Fitters check a belt in a robot's elbow through a window. This piece closes the window and also gives the passing cables a fixing point.

From the window's centre:
- The window is 25 x 70 mm. A gasket rebate of 34 x 79 mm surrounds it, 1 mm deep, for 1.5 mm foam.
- The milled pad around it is about 44 x 104 mm.
- M4 threads in the pad stand at (±14, ±45.5).
- A plastic clip for an 18 mm cable bundle is held by one M4 screw at the centre, from outside. Nobody can hold a nut behind it.
- The cables pull with up to 30 N.

The elbow moves quickly in a welding shop, and IP54 applies. 400 are needed a year.

The cover has to press evenly on foam and carry a thread in its middle. A flat plate of 5052 aluminium, 3 mm thick, does both and adds little weight to a moving joint. It is laser cut, tumbled and painted.

At 44 x 104 mm it covers the pad to its edge, with 8 mm corners. It bears on metal beyond the rebate, about 5 mm wide along the sides and 12 mm at the ends. The four 4.5 mm holes lie in those ends, outside the gasket.

A 5.4 mm hole in the centre takes a self-clinching M4 nut, so the clip is screwed on from outside with one tool. If the cables pull 30 N there, the plate bends over its 91 mm span with 683 N mm. Across the hole that is about 12 MPa.

The part in build123d (millimetres):

```python
"""Belt cover."""

import math
from collections import namedtuple
from build123d import *

WORLD = Location()
PITCH = {3: 0.5, 4: 0.7, 5: 0.8, 6: 1, 8: 1.25, 10: 1.5, 12: 1.75}
CLEAR = {3: 3.4, 4: 4.5, 5: 5.5, 6: 6.6, 8: 9, 12: 13, 16: 18}
SUNK_HEAD = 2.24  # ISO 10642: head across, in diameters
STOCK = 3
LEAD_IN = 0.5
DRILL_POINT = 140
CLINCH_HOLE = 5.4
Holes = namedtuple("Holes", "face points d depth kind fine", defaults=["through", None])  # through, sunk, blind, ream, tap, tap through, spot; a fine thread's pitch
Bore = namedtuple("Bore", "face steps")  # steps: (diameter, depth), the widest first
Groove = namedtuple("Groove", "face inner outer width")  # a ring that is cleared from the face up to width
Flat = namedtuple("Flat", "face centre size radius height", defaults=[10, 2 * STOCK])  # cleared from the face up to height


def facing(way, x=0, y=0, z=0):
    """The plane through (x, y, z) that looks along "+X", "-Y" and so on."""
    normal = [0, 0, 0]
    normal["XYZ".index(way[1])] = int(way[0] + "1")
    return Plane((x, y, z), x_dir=(0, 1, 0) if way[1] == "X" else (1, 0, 0), z_dir=normal)


def corners(long, wide, x=0, y=0):
    return [(x + i * long / 2, y + j * wide / 2) for i, j in ((1, 1), (-1, 1), (-1, -1), (1, -1))]


CENTRE = [(0, 0)]
COVER_T = 3
BELT_COVER = (44, 104)
BELT_COVER_SCREWS = corners(28, 91)
ELBOW_BELT_PAD = Flat(facing("-Z", 114.5, 114, -101), (0, 0), (62, 112), 10, STOCK)
ELBOW_BELT_TAPS = Holes(ELBOW_BELT_PAD.face, BELT_COVER_SCREWS, 4, 11, "tap")


def outline(points, plane=Plane.XY):
    """A sketch through corners (x, y) or (x, y, radius)."""
    with BuildSketch(plane) as sketch:
        Polygon(*[p[:2] for p in points], align=None)
        for x, y, radius in (p for p in points if len(p) == 3):
            fillet(sketch.vertices().sort_by_distance((x, y, 0))[0], radius)
    return sketch.sketch


def pad(plane, centre, size, radius):
    """A sketch of a rectangle with round corners: a slot or a circle at the largest radius."""
    with BuildSketch(plane) as sketch, Locations(centre):
        if 2 * radius >= max(size):
            Circle(radius)
        elif 2 * radius >= min(size):
            SlotOverall(max(size), min(size), rotation=90 * (size[1] > size[0]))
        else:
            RectangleRounded(*size, radius)
    return sketch.sketch


def turned(profile, plane=Plane.XY, mode=Mode.ADD):
    """Revolves corners (radius, height) or (radius, height, fillet) about the plane's Z."""
    section = Plane(plane.origin, x_dir=plane.x_dir, z_dir=-plane.y_dir)
    return revolve(outline(profile, section), Axis(plane.origin, plane.z_dir), mode=mode)


def ring(bore, outside, low, high):
    """The profile of a plain ring or disc."""
    return [(bore / 2, low), (outside / 2, low), (outside / 2, high), (bore / 2, high)]


def tap_drill(feature):
    """Diameter and full depth of the hole that is drilled for a tap or a reamer."""
    if feature.kind == "ream":
        return feature.d - 0.2, feature.depth + 1
    pitch = feature.fine or PITCH[feature.d]
    return feature.d - pitch, feature.depth + 2 * pitch


def hole_profile(feature):
    r, depth = feature.d / 2, feature.depth
    if feature.kind == "spot":
        return ring(0, feature.d, 0, depth)
    if feature.kind == "sunk":
        head, shank = SUNK_HEAD * r + 0.1, CLEAR[feature.d] / 2
        return [(0, 0), (head, 0), (shank, shank - head), (shank, -depth), (0, -depth)]
    if feature.kind in ("tap", "ream"):
        core, full = tap_drill(feature)
        return [(0, 0), (r, 0), (r, -depth), (core / 2, -depth), (core / 2, -full), (0, -full - core / 2 / math.tan(math.radians(DRILL_POINT / 2)))]
    return ring(0, feature.d, -depth, 0)


def lead_ins(bore):
    """The mouth of a bore has a lead-in, and so has each step that leaves room for the chamfer mill."""
    return [True, *[wide - narrow > 20 for (wide, _), (narrow, _) in zip(bore.steps, bore.steps[1:])]]


def bore_profile(feature):
    points, top = [(0, 0)], 0
    for (d, depth), led in zip(feature.steps, lead_ins(feature)):
        points += [(d / 2 + LEAD_IN, -top), (d / 2, -top - LEAD_IN)] if led else [(d / 2, -top)]
        points.append((d / 2, -depth))
        top = depth
    return points + [(0, -top)]


def machine(*features):
    """Cuts flats, bores, grooves and holes from the part that is being built."""
    for feature in features:
        if isinstance(feature, Flat):
            extrude(pad(*feature[:4]), feature.height, dir=feature.face.z_dir, mode=Mode.SUBTRACT)
        elif isinstance(feature, Bore):
            turned(bore_profile(feature), feature.face, Mode.SUBTRACT)
        elif isinstance(feature, Groove):
            turned(ring(feature.inner, feature.outer, 0, feature.width), feature.face, Mode.SUBTRACT)
        else:
            cutter = turned(hole_profile(feature), mode=Mode.PRIVATE)
            add([place * cutter for place in seats(feature)], mode=Mode.SUBTRACT)


def seats(holes, above=0, frame=WORLD):
    """The place of each hole, or of a screw's head that bears so far above it."""
    return [frame * holes.face.location * Pos(x, y, above) for x, y in holes.points]


BELT_NUT_HOLE = Holes(facing("+Z", z=COVER_T), CENTRE, CLINCH_HOLE, COVER_T)


def blank(face, thickness):
    return extrude(face, thickness, dir=(0, 0, 1))


def pierced(face, *groups):
    """A sketch less groups of round holes: (points, diameter)."""
    with BuildSketch() as sketch:
        add(face)
        for points, d in groups:
            with Locations(*points):
                Circle(d / 2, mode=Mode.SUBTRACT)
    return sketch.sketch


def hatch_cover_face(size, taps):
    return pierced(pad(Plane.XY, (0, 0), size, 8), (taps.points, CLEAR[taps.d]))


with BuildPart() as cover:
    blank(hatch_cover_face(BELT_COVER, ELBOW_BELT_TAPS), COVER_T)
    machine(BELT_NUT_HOLE)

result = cover.part
```
